- Sits between a quadcopter's flat aluminium top deck and its strapped-on battery; two pads share the load.
- The battery must not slide, and must not touch anything hard: screw heads and a mount's base stand up to 2.65 mm above the deck.
- Deck: 38 mm wide where the straps pass. The nearest hard part, the mount's base, begins 23 mm ahead of the front pad's middle.
- Load: 850 g of battery, pressing with up to 35 N at full thrust, plus the straps' pull.
- Weather: sun, dust, damp grass.
- 1,000 a year.

Grip and height decide this part. EPDM rubber grips both faces and stands sun and damp. Self-adhesive sheet holds itself to the deck, and a steel-rule die cuts it cheaply.

The sheet is 3 mm thick, which leaves 0.35 mm over the highest screw head. That is little, and common 3 mm sheet can be some 0.3 mm thinner, which would eat nearly all of it. So measure the sheet, and cut no pads from any under 2.9 mm; that keeps 0.25 mm. The pad must also hardly sink. Each pad has about 930 mm² of rubber; 35 N over two makes 0.02 MPa, which rubber barely notices. Tight straps press harder, so the gap should be checked with a battery strapped down.

The outline is 34 x 42 mm. It stays 2 mm inside the deck's edges, where the straps turn up, and ends 2 mm short of the mount's base. A window in the middle and a notch at each end take about 1.7 g off each pad; they save no rubber, since what the die cuts out is scrap. The shape is the same both ways round, so either end may point forward. Turned a quarter, it would stick out 2 mm past each edge of the deck, which is easy to see.

The model, in build123d:

```python
"""Battery pad."""

from build123d import *

CORNER_R = 1.1  # corners of the outline and the window
PAD_T = 3
PAD_EDGE = ((17, 17), (14, 21), (8.5, 21), (6, 17), (5.5, 11.5))
PAD_WINDOW = ((7.5, 5), (4, 8.3))


def both_sides(half):
    """An outline from its +x half."""
    return [*half, *((-x, y) for x, y in reversed(half))]


def both_ends(half):
    """An outline from its +y half."""
    return [*half, *((x, -y) for x, y in reversed(half))]


def rounded(points, radius=CORNER_R):
    with BuildSketch() as shape:
        Polygon(*points, align=None)
        fillet(shape.vertices(), radius)
    return shape.sketch


with BuildPart() as pad:
    with BuildSketch():
        add(rounded(both_ends(both_sides(PAD_EDGE))))
        add(rounded(both_ends(both_sides(PAD_WINDOW))), mode=Mode.SUBTRACT)
    extrude(amount=PAD_T)

result = pad.part
```
